- A sacrificial cushion at each end of a robot elbow's travel, struck by an iron lug.
- It screws into the end face of a 15 mm steel plate: M6, thread 12 mm deep, axis 9 mm above the casting on which the plate lies.
- The lug must make contact 24 mm from that end face.
- The casting lies 9 mm below the buffer's axis, and the passing arm 9 mm above it.
- It must take 8.3 kN, the drive's peak, again and again without lasting change.
- Once, in an overrun, it must absorb about 130 J without passing more than 25 kN to the plate. It is then replaced with hand tools.
- Oil mist, 5 to 45 °C.
- 600 a year.

The buffer has to stay elastic at 8.3 kN and yield well below 25 kN. A plain slug of soft metal does both, and unlike a spring it doesn't throw the arm back.

In 1050-H14, which yields at about 105 MPa, a 12 mm diameter gives 113 mm² × 105 = 12 kN. Mild steel of the same size would only yield at about 27 kN, over the limit.

That sum needs the lug to land flat, and as drawn it doesn't: its ends are left as cast, with 3.5° of draft. That is 0.7 mm across the nose, while the slug gives only 0.03 mm elastically at 8.3 kN, so the first such stop crushes the edge of the nose by up to 0.5 mm. A bevel on the nose can't make up for it, since a screwed-in slug may stop at any angle. The arm's designer is therefore asked to mill both ends of the lug parallel to the nose, over the 14 mm next to the lug's free face, which takes off up to 0.9 mm. The whole nose then bears, and 8.3 kN over 113 mm² is 73 MPa, well under the yield. Until the lug is milled, the buffer doesn't take 8.3 kN without lasting change.

Squashed by 8 mm, the slug is 16 mm long and its area has grown to 170 mm². At some 130 MPa that is 22 kN, and the mean force over those 8 mm covers the 130 J. At 24 mm long it is two diameters, short enough to upset rather than buckle.

It is turned in one piece with its M6 tail, 10 mm long. A 2 mm relief behind the shoulder lets the slug seat flat on the plate, so the blow goes through the shoulder and not the thread.

The part in OpenSCAD (millimetres):

```openscad
// Elbow buffer.

$fn = 96;

// A slug of soft aluminium on a threaded tail. It bears the drive's peak torque unharmed; an overrun at speed upsets it, and it is then renewed.
d = 12;
length = 24;
thread = 6;
tail = 10;

pitch = 1.0;

major = thread / 2;
radius = d / 2;
tip = 0.7 * pitch;

// Thread relief: radius and width.
neck = thread / 2 - 0.8 * pitch;
wide = 2;


// From the tip of its tail to its nose.
module buffer_profile() {
    polygon([
        [0, -tail],
        [major - tip, -tail],
        [major, tip - tail],
        [major, -wide],
        [neck, -wide],
        [neck, 0],
        [radius, 0],
        [radius, length],
        [0, length]
    ]);
}


rotate_extrude() buffer_profile();
```
